This part is the seat for the second guide rail of a robot floor track, between a tube beam and the rail. The beam's top is flat over 127 mm, but its wall is only 6.35 mm thick. The rail is 45 mm wide, and its base must lie 32.6 mm above the beam. Measured from the rail's outer end, its screw holes start at 87.5 mm and follow every 105 mm; the M12 screws' heads seat 21 mm above the rail's base. The bed's splice face is 2,765 mm from the same end and gets machined, so stay short of it. A guide block can press with 32 kN or pull with 27 kN over about 150 mm of rail. This rail follows the one on the other side and needs no side reference. The bed is welded and stress-relieved before any seat is finished. 120 a year.

The beam's wall would hold fewer than four turns of an M12 thread, so the pad has to supply the thread as well as the flat seat.

It is S235 flat bar, 63.5 mm wide, welded to the beam. That leaves 9 mm beside the rail on each side, and about 32 mm of flat beam beyond each edge for the welds. The bar goes on thicker than needed; after stress relief its top is milled to 32.6 mm together with the bed's other seats, which removes the welding distortion.

There are 26 blind M12 holes with 22 mm of thread. A 40 mm screw reaches 19 mm into them. With core and drill point each hole is about 29 mm deep, so some 3.5 mm of pad remains above the beam.

The pad is 2,760 mm long and stops 5 mm before the splice face, out of the way of the cutter that faces it. The top is plain, without a shoulder, because the other rail does the guiding.

CAD program (build123d, mm):

```python
"""Rail pad."""

import math
from build123d import *

PITCH = {5: 0.8, 6: 1, 8: 1.25, 10: 1.5, 12: 1.75, 16: 2, 20: 2.5}
DRILL_POINT = 140
SECTION = 2800
BEAM, BEAM_Z = 152.4, 100
BEAM_TOP = BEAM_Z + BEAM
RAIL_PITCH = 105
RAIL_HOLES = 52
RAIL_Z = 285
RAIL_END = 35  # the blocks stay on the rails with the buffers crushed flat
RAIL_SCREW_YS = [SECTION + (k + 0.5 - RAIL_HOLES / 2) * RAIL_PITCH for k in range(RAIL_HOLES)]
PAD_W, PAD_SEAT = 63.5, RAIL_Z - BEAM_TOP
PAD_THREAD, PAD_GAP = 22, 5  # the pads stop short of the splice faces
PAD_L = SECTION - RAIL_END - PAD_GAP


def half_section(points):
    """A profile of (radius, height) points, to be revolved about z."""
    with BuildSketch(Plane.XZ) as profile:
        Polygon(*points, align=None)
    return profile.sketch


def tap_drill(d, pitch=None):
    return round(d - (pitch or PITCH[d]) + 0.01, 1)


def drill_point(d):
    return d / 2 / math.tan(math.radians(DRILL_POINT / 2))


def blind_thread(d, depth):
    """A blind tapped hole from z = 0 down, with the core hole three pitches deeper."""
    core, drilled, point = tap_drill(d) / 2, depth + 3 * PITCH[d], drill_point(tap_drill(d))
    with BuildPart() as hole:
        revolve(half_section([(0, 0), (d / 2, 0), (d / 2, -depth), (core, -depth), (core, -drilled), (0, -drilled - point)]), Axis.Z)
    return hole.part


def rail_screws(start, length):
    """Where the rail screws fall on a rail or pad that begins at start."""
    return [y - start for y in RAIL_SCREW_YS if 0 < y - start < length]


with BuildPart() as pad:
    Box(PAD_W, PAD_L, PAD_SEAT, align=(Align.CENTER, Align.MIN, Align.MIN))
    with Locations(*[(0, y, PAD_SEAT) for y in rail_screws(RAIL_END, PAD_L)]):
        add(blind_thread(12, PAD_THREAD), mode=Mode.SUBTRACT)

result = pad.part
```
